- **Job:** lower half of a carrier for one silicon wafer. Datum: foot at z = 0, on the axis.
- **Wafer:** 100 ± 0.5 mm, lies polished face down at z = 9.2. Touch only its outer 3 mm. A 4.5 N spring presses on its rim.
- **Cap:** outer radius 55.5, bore radius 54.2. Mouth at z = 10 pressed down, 10.7 locked; top plate 4.5 above the mouth. A dust lip of radius 51.3 hangs 2 mm below the plate.
- **Cap's catches:** six at 60°, inner radius 53.2, tops 2.3 above the mouth, 3.7 long. Leading ends stop 2.4 mm past the 60° lines; flat tops span −0.6 to +0.5 mm. Ramps: 35° leading, 45° trailing. Turning anticlockwise must lock them with a 0.5 mm rise.
- **Carrier below:** its rim, radius 54.2 and 1.2 high, enters the foot.
- 50 N thumb press from below; 55 °C, acetone.
- Tools open straight. 100,000 a year.

The wafer may touch only at its rim, so the floor is a dish 5.7 mm deep and 1.8 mm thick. It hangs 1.9 mm clear of the bench; the thumb press is to be tested. A 101.4 mm seat with a sloping lead-in takes the largest wafer.

Polypropylene withstands acetone, and injection moulding suits the volume. The skirt is 1.3 mm thick with 1° of draft. Its bore leaves the lower carrier's rim 0.2 mm of play.

A ring wall 4.5 mm high stands between the cap's catches and its dust lip, and stops the pressed cap. Six lugs reach out to radius 53.9, overlapping the catches by about 0.7 mm. Under each, a 35° ramp leads to a tooth 2.5 mm above the shoulder, then a pocket 0.5 mm higher and a post as the stop.

These undersides are undercuts, so a window through the shoulder below each lug lets a straight-moving blade form them. Eight ribs give grip.

CAD program (CadQuery, mm):

```python
"""Base."""

from math import radians, sqrt, tan
import cadquery as cq

WALL, PLATE_T = 1.3, 1.8  # skirts; dish and top plate
DRAFT, SHUT_OFF = 1, 3  # on plastic, and where the mould's halves meet
PLAY = 0.2
CORNER_R = 0.3  # inside corners
OUTER_R, EDGE_R = 55.5, 0.6
RIBS, RIB_R = 8, 1
GATE_R, GATE_DEPTH = 1.25, 0.75  # dimple where the sprue is cut off
SKIRT_H, SHOULDER_T = 10, 1.5
RING_R, RING_T, RING_H = 53, 1.5, 4.5
SEAT_R, SEAT_H, LEAD_IN = 50.7, 1.1, 1.4  # wafer pocket 100
DISH_Z, DISH_DEPTH = 9.4, 5.7  # the floor touches only the wafer's rim
CENTRE_FLAT = 2.5  # radius of the flat in the middle of the dish
SEAM_ANGLES, SEAM_W, SEAM_H = (-100, -63), 0.3, 0.1
VENT_R, VENT_H, VENT_ANGLE = 1.8, 1, -85.5
LUGS = 6
LUG_L, LUG_OUT, NOSE_L = 7, 0.9, 2
TOOTH_Y, STOP_Y = -1.3, 2.4
RAMP, FLANK = 35, 45  # of tooth and catch, on the way in and on the way out
DETENT = 0.5  # depth of the pocket behind the tooth
CATCH_H = 2.3
SLOPE, SHUT_SLOPE = tan(radians(DRAFT)), tan(radians(SHUT_OFF))
RAMP_SLOPE, FLANK_SLOPE = tan(radians(RAMP)), tan(radians(FLANK))
BORE_R, MOUTH_R = RING_R - RING_T, OUTER_R - WALL
FOOT_R = OUTER_R + SKIRT_H * SLOPE
RING_TOP = SKIRT_H + RING_H
POCKET_Y = TOOTH_Y + DETENT / FLANK_SLOPE
DISH_LOW = DISH_Z - DISH_DEPTH
DISH_SPHERE = (SEAT_R**2 + DISH_DEPTH**2) / (2 * DISH_DEPTH)


def sag(r):
    """Height of the dish above its middle."""
    return DISH_SPHERE - sqrt(DISH_SPHERE**2 - r**2)


def rounded(points, *fillets):
    """A polygon with its corners rounded, each given as (corner, radius)."""
    sketch = cq.Sketch().polygon([*points, points[0]])
    for corner, radius in fillets:
        sketch = sketch.vertices(cq.selectors.NearestToPointSelector(corner)).fillet(radius).reset()
    return sketch


def dished(radius, low, thickness):
    """A round plate with the curve of the dish, lowest at z = low."""
    rim = low + sag(radius)
    return (
        cq.Workplane("XZ")
        .moveTo(0, low)
        .lineTo(CENTRE_FLAT, low)
        .radiusArc((radius, rim), -DISH_SPHERE)
        .lineTo(radius, rim + thickness)
        .radiusArc((CENTRE_FLAT, low + thickness), DISH_SPHERE)
        .lineTo(0, low + thickness)
        .close()
        .revolve(360, (0, 0, 0), (0, 1, 0))
    )


def grip_ribs(height):
    return (
        cq.Workplane("XY")
        .polarArray(OUTER_R, 0, 360, RIBS)
        .circle(RIB_R)
        .extrude(height, taper=DRAFT)
    )


def lug():
    """A bayonet lug on +x, standing on the shoulder: tapered nose, square end."""
    nose, end = -LUG_L / 2, LUG_L / 2
    root, crest = RING_R - RING_T / 2, RING_R + LUG_OUT
    tip = (RING_R - PLAY, nose)
    brow, heel = ((sqrt(crest**2 - y**2), y) for y in (nose + NOSE_L, end))
    return (
        cq.Workplane("XY")
        .workplane(offset=SKIRT_H)
        .moveTo(*heel)
        .threePointArc((crest, 0), brow)
        .tangentArcPoint(tip, relative=False)
        .lineTo(root, nose)
        .lineTo(root, end)
        .close()
        .extrude(RING_H, taper=DRAFT)
    )


def lug_window():
    """Room under a lug, open through the shoulder; its roof is the ramp, tooth and pocket"""
    low, tooth = SKIRT_H - SHOULDER_T, SKIRT_H + CATCH_H + PLAY
    nose, inner, height = -LUG_L / 2, RING_R - PLAY, RING_TOP - low
    room = (
        cq.Workplane("XZ")
        .polyline([(inner, low), (MOUTH_R, low), (MOUTH_R - height * SHUT_SLOPE, RING_TOP),
                   (inner + height * SLOPE, RING_TOP)])
        .close()
        .revolve(360, (0, 0, 0), (0, 1, 0))
    )
    profile = (
        cq.Workplane("YZ")
        .polyline([(nose - height * SHUT_SLOPE, low), (STOP_Y + (tooth + DETENT - low) * SLOPE, low),
                   (STOP_Y, tooth + DETENT), (POCKET_Y, tooth + DETENT), (TOOTH_Y, tooth),
                   (TOOTH_Y - PLAY, tooth), (nose, tooth + (TOOTH_Y - PLAY - nose) * RAMP_SLOPE)])
        .close()
        .extrude(OUTER_R)
    )
    return room.intersect(profile)


def vent():
    """The notch in the base's foot."""
    return (
        cq.Workplane("YZ")
        .workplane(offset=RING_R)
        .center(0, VENT_H - VENT_R)
        .circle(VENT_R)
        .extrude(FOOT_R + WALL - RING_R)
        .rotate((0, 0, 0), (0, 0, 1), VENT_ANGLE)
    )


seat_top, under = DISH_Z + SEAT_H, SKIRT_H - SHOULDER_T

# Skirt, shoulder, ring wall, and the lead-in to the wafer's seat
section = rounded(
    [(FOOT_R - WALL, 0), (FOOT_R, 0), (OUTER_R, SKIRT_H), (RING_R, SKIRT_H),
     (RING_R - RING_H * SLOPE, RING_TOP), (BORE_R + RING_H * SLOPE, RING_TOP),
     (BORE_R, seat_top + LEAD_IN), (SEAT_R + SEAT_H * SLOPE, seat_top), (SEAT_R, DISH_Z),
     (SEAT_R, DISH_Z - PLATE_T), (BORE_R, under), (FOOT_R - WALL - under * SLOPE, under)],
    ((OUTER_R, SKIRT_H), EDGE_R),
    ((RING_R, SKIRT_H), CORNER_R),
    ((BORE_R, under), CORNER_R),
)
gate = cq.Solid.makeCone(GATE_R, 0, GATE_DEPTH, cq.Vector(0, 0, DISH_LOW - PLATE_T))
base = (
    cq.Workplane("XZ")
    .placeSketch(section)
    .revolve(360, (0, 0, 0), (0, 1, 0))
    .union(dished(SEAT_R, DISH_LOW - PLATE_T, PLATE_T))
    .cut(cq.Workplane(obj=gate))
    .union(grip_ribs(SKIRT_H))
)
for i in range(LUGS):
    angle = i * 360 / LUGS
    base = base.union(lug().rotate((0, 0, 0), (0, 0, 1), angle))
    base = base.cut(lug_window().rotate((0, 0, 0), (0, 0, 1), angle))

# Seams across the shoulder and down the skirt
seam = cq.Workplane("XZ").placeSketch(
    rounded(
        [(FOOT_R - SEAM_H, 0), (FOOT_R + SEAM_H, 0), (FOOT_R, SKIRT_H + SEAM_H),
         (RING_R + CORNER_R, SKIRT_H + SEAM_H), (RING_R + EDGE_R, SKIRT_H - SEAM_H),
         (OUTER_R - SEAM_H, SKIRT_H - SEAM_H)],
        ((OUTER_R - SEAM_H, SKIRT_H - SEAM_H), EDGE_R),
    )
).extrude(SEAM_W / 2, both=True)
for angle in SEAM_ANGLES:
    base = base.cut(seam.rotate((0, 0, 0), (0, 0, 1), angle))
base = base.cut(vent())

result = base
```
